Two neighbouring tubes of a cooling coil have to be joined at their open ends. They are parallel, 37.1 mm apart between centres, and end level with each other. Each is copper, 7 mm outside and 6.2 inside, and takes a joint 6 mm deep.

R410A passes through at up to 4.15 MPa, from about 5 °C when cooling to 80 °C when heating. A straight sensor tube, 6 mm across and 22 long, will be brazed along the crown of the link, and must feel its temperature. The wall of a control box stands 27 mm beyond the tube ends, and link and sensor tube must both stay clear of it. One per unit, so 200,000 a year.

A plain U is the obvious link, but at this span it won't fit: its crown would stand 22.5 mm beyond the tube ends, and 28.5 with the sensor tube, past the box at 27. So the link has two tight corners and a flat top.

It is copper, 6 x 0.5 mm, which slips into the 6.2 mm bores with 0.1 mm a side for brazing. The legs have 7 mm of straight, 6 of them in the joint. The corners have a centre-line radius of 10.5 mm, 1.75 diameters, which a mandrel bender makes without flattening the tube. The crown then reaches 14.5 mm beyond the ends, and 20.5 with the sensor tube.

Between the corners lie 16 mm of straight, which give the sensor tube a line to be brazed along. Hoop stress is 4.15 x 5.5 / 1.0 = 23 MPa, and about 30 where the bends thin the wall; annealed copper breaks at about 200.

CAD program (CadQuery, mm):

```python
"""Front bridge. Joins the outer rows of two fin packs, and stays as low as a return bend."""

import cadquery as cq
from math import cos, dist, radians, sin

SLAB = (84, 25.4)
SLAB_START = (154, 93)
SLAB_LEAN = (0, 50, 135)
ROW_PITCH = 15.4
TUBE_PITCH = 21
BEND_D = 6
BEND_WALL = 0.5
BEND_LEG = 7


def turned(point, angle, about=(0, 0)):
    x, z, a = point[0] - about[0], point[1] - about[1], radians(angle)
    return about[0] + x * cos(a) - z * sin(a), about[1] + x * sin(a) + z * cos(a)


def shifted(origin, step, angle=0):
    return turned((origin[0] + step[0], origin[1] + step[1]), angle, origin)


FIN_HOLES = [(TUBE_PITCH * (k + 0.5) / 2, SLAB[1] / 2 + ROW_PITCH * (k % 2 - 0.5)) for k in range(8)]
SLAB_ORIGINS = [SLAB_START]
for lean, following in zip(SLAB_LEAN, SLAB_LEAN[1:]):
    SLAB_ORIGINS.append(shifted(shifted(SLAB_ORIGINS[-1], (0, SLAB[0] + 0.3), lean), (0, 0.3), following))
TUBES = [shifted(origin, (b, a), lean) for origin, lean in zip(SLAB_ORIGINS, SLAB_LEAN) for a, b in FIN_HOLES]
BRIDGES = [(7, 9), (15, 17)]
BEND_HEIGHT = BEND_LEG + TUBE_PITCH / 2


def span(pair):
    return dist(TUBES[pair[0]], TUBES[pair[1]])


def bridge_run(pair, radius):
    return (
        cq.Workplane("XZ")
        .moveTo(0, 0)
        .lineTo(0, BEND_HEIGHT - radius)
        .tangentArcPoint((radius, radius))
        .lineTo(span(pair) - radius, BEND_HEIGHT)
        .tangentArcPoint((radius, -radius))
        .lineTo(span(pair), 0)
    )


pair = BRIDGES[0]
path = bridge_run(pair, TUBE_PITCH / 2)
d = BEND_D
wall = BEND_WALL

result = cq.Workplane("XY").circle(d / 2).circle(d / 2 - wall).sweep(path)
```
